Subject: seal under a water tank's lid. The tank is moulded plastic and its top is 285 mm wide, with the outer edges rounded to 20 mm. The mouth in the middle is 225 × 370 mm with 30 mm corners.

A flat, rigid lid is drawn down by two hand knobs on the long centreline, 205 mm each way from the middle. Their threaded inserts have 13 mm heads that stand 1.5 mm proud of the tank. With the knobs tight, the lid's underside is 5.5 mm above the tank.

One of the two tanks in each robot is under 0.11 bar of suction. The moulded top is not perfectly flat. Staff open the lid daily, so the seal must stay with the lid. It meets water and detergent. 400 a year cover both tanks.

An uneven moulded rim wants a soft seal, so I use closed-cell EPDM sponge, which does not soak up water. It is 8 mm thick and squeezed to 5.5, or 31%, which takes up the waves in the plastic under light hand force.

The ring follows the mouth and is 10 mm wide. The tank's top is flat over 285 - 40 = 245 mm, and the ring is exactly that wide outside, so it uses all the flat. Lengthwise it ends 195 mm from the middle, 3.5 mm short of the inserts' heads.

Suction presses the lid down with about 82,500 mm² × 0.011 = 907 N, or 0.08 N/mm² on the ring, so the seal tightens in use. It is cut in one piece, without a joint that could leak, and glued to the lid.

The model, in build123d:

```python
"""Lid gasket."""

import math
from build123d import *

MOUTH = (225, 370, 30)
GASKET_T = 8
Z = Vector(0, 0, 1)


def outline(corners, inset=0.0):
    """A face through corners (u, v) or (u, v, radius), drawn in by inset all round."""
    points = [Vector(c[0], c[1]) for c in corners]
    hand = math.copysign(1, sum(a.cross(b).Z for a, b in zip(points, points[1:] + points[:1])))
    runs = []
    for k, corner in enumerate(corners):
        come, go = (points[k] - points[k - 1]).normalized(), (points[(k + 1) % len(points)] - points[k]).normalized()
        turn = math.atan2(come.cross(go).Z, come.dot(go))
        tip = points[k] + Z.cross(come + go) * (hand * inset / (1 + come.dot(go)))
        r = corner[2] - inset * hand * math.copysign(1, turn) if corner[2:] and corner[2] else 0
        leg, rise = r * math.tan(abs(turn) / 2), r / math.cos(turn / 2) - r
        runs.append([tip - come * leg, tip + (go - come).normalized() * rise, tip + go * leg] if r > 0 else [tip])
    edges = []
    for run, following in zip(runs, runs[1:] + runs[:1]):
        if len(run) > 1:
            edges.append(Edge.make_three_point_arc(*run))
        if (following[0] - run[-1]).length > 1e-6:
            edges.append(Edge.make_line(run[-1], following[0]))
    face = Face(Wire(edges))
    return face if face.normal_at().Z > 0 else -face


def oblong(w, h, r=0, at=(0, 0)):
    return [(at[0] + u * w / 2, at[1] + v * h / 2, r) for u, v in ((1, -1), (1, 1), (-1, 1), (-1, -1))]


with BuildPart() as gasket:
    with BuildSketch():
        add(outline(oblong(*MOUTH), -10))
        add(outline(oblong(*MOUTH)), mode=Mode.SUBTRACT)
    extrude(amount=GASKET_T)

result = gasket.part
```
